Near its front end, the right arm of a chair stands on a curved post. Datum: the centre of the post's foot, at the top of the seat.

- Side rail: 32 mm thick, its outer edge 30 mm outboard. It may be cut right through.
- Apron under the rail: 55 mm deep here, from 26 mm inboard to 6 mm outboard. It may be mortised.
- Arm: drops on from above. The post must meet it 206 mm up and 64 mm forward; the arm is about 23 mm thick there. Its rear end is tenoned and glued into the chair's rear leg.
- The seat frame's corner joint begins nearly 19 mm forward of the datum, inside the rail.
- Loads: up to about 1,100 N down from the arm, and 300 N sideways at 215 mm up.
- 200 a year; used in heated rooms.

The arm's hold in the rear leg keeps the load on it from tipping the post forward, so the sideways push decides how deep the post must stand. I make it 28 mm square. Held in the 32 mm rail alone, it would press with 14.5 MPa, and walnut crushes across the grain at about 7. So the whole section passes through the rail, and a tail goes 20 mm further into the apron, which brings the pressure to about 6 MPa. The apron reaches only 6 mm outboard, so just the inner half of the section, 14 mm, runs on as the tail.

Above the seat, two opposite arcs of 130 mm radius and 41 degrees carry the post 64 mm forward and bring it upright again. The tenon, 14 × 28 × 12 mm, is therefore parallel to the foot, and the arm can drop straight on.

With upright grain, the steepest part would cross it at 41 degrees. I lean the grain 15 degrees forward, which cuts that to 26. The post is routed from a small blank, with shallow reeds on its front and sides.

The part in FreeCAD (millimetres):

```python
"""Right gooseneck. From the top of the seat."""

from math import cos, radians, sin

import FreeCAD as App
import Part
from FreeCAD import Vector

REED_R = 2.4
REED_DEEP = 1.2
POST_REED = 6
SEAT_Z = 482
RAIL_T = 32
POST_R = 3
GOOSE_W = 28
GOOSE_TOP = 688
GOOSE_R, GOOSE_TURN, GOOSE_RISE = 130, 41, 6
GOOSE_TAIL, GOOSE_TAIL_L = 14, 20  # the whole section passes through the rail, and its inner half goes on into the apron
GOOSE_TENON, GOOSE_HEAD = 14, 12  # thickness and length of the tenon in the arm
GOOSE_GRAIN = 15  # the grain leans forward with the curve, which would otherwise be short-grained
GOOSE_REACH = 2 * GOOSE_R * (1 - cos(radians(GOOSE_TURN)))

X = Vector(1, 0, 0)

rise = GOOSE_TOP - SEAT_Z
foot = -RAIL_T - GOOSE_TAIL_L

# round ends of the grooves on the front and on both sides
out = GOOSE_W / 2 + REED_R - REED_DEEP
inset = GOOSE_W / 2 - POST_REED
grooves = [
    Part.makeSphere(REED_R, Vector(x, y, GOOSE_RISE))
    for x, y in [(inset, -out), (out, -inset), (out, inset)]
]
grooves += [groove.mirror(Vector(0, 0, 0), X) for groove in grooves]

post = Part.makeBox(
    GOOSE_W, GOOSE_W, GOOSE_RISE - foot, Vector(-GOOSE_W / 2, -GOOSE_W / 2, foot)
)
post = post.makeFillet(POST_R, [e for e in post.Edges if e.BoundBox.ZLength > 1])
post = post.cut(grooves)
section = max(post.Faces, key=lambda f: f.CenterOfMass.z)

# the curve: forward, then upright again, to the top of the tenon
bend = Vector(0, -GOOSE_REACH / 2, GOOSE_R * sin(radians(GOOSE_TURN)))
upper_section = section.translated(bend * 2)
upper_z = GOOSE_RISE + 2 * bend.z
forward = section.revolve(Vector(0, -GOOSE_R, GOOSE_RISE), X, GOOSE_TURN)
upright = upper_section.revolve(
    Vector(0, GOOSE_R - GOOSE_REACH, upper_z), X, GOOSE_TURN
)
head = upper_section.extrude(Vector(0, 0, rise + GOOSE_HEAD - upper_z))
post = post.multiFuse([forward, upright, head])

tail = Part.makeBox(
    GOOSE_W,
    2 * GOOSE_W,
    GOOSE_TAIL_L,
    Vector(GOOSE_TAIL - GOOSE_W / 2, -GOOSE_W, foot),
)

# cheeks of the tenon
cheeks = [
    Part.makeBox(
        GOOSE_W, 2 * GOOSE_W, GOOSE_HEAD, Vector(x, -GOOSE_REACH - GOOSE_W, rise)
    )
    for x in (-GOOSE_TENON / 2 - GOOSE_W, GOOSE_TENON / 2)
]

# turned so that the grain runs along an axis
result = (
    post.cut([tail] + cheeks)
    .removeSplitter()
    .rotated(Vector(0, 0, 0), X, -GOOSE_GRAIN)
)
Part.show(result)
```
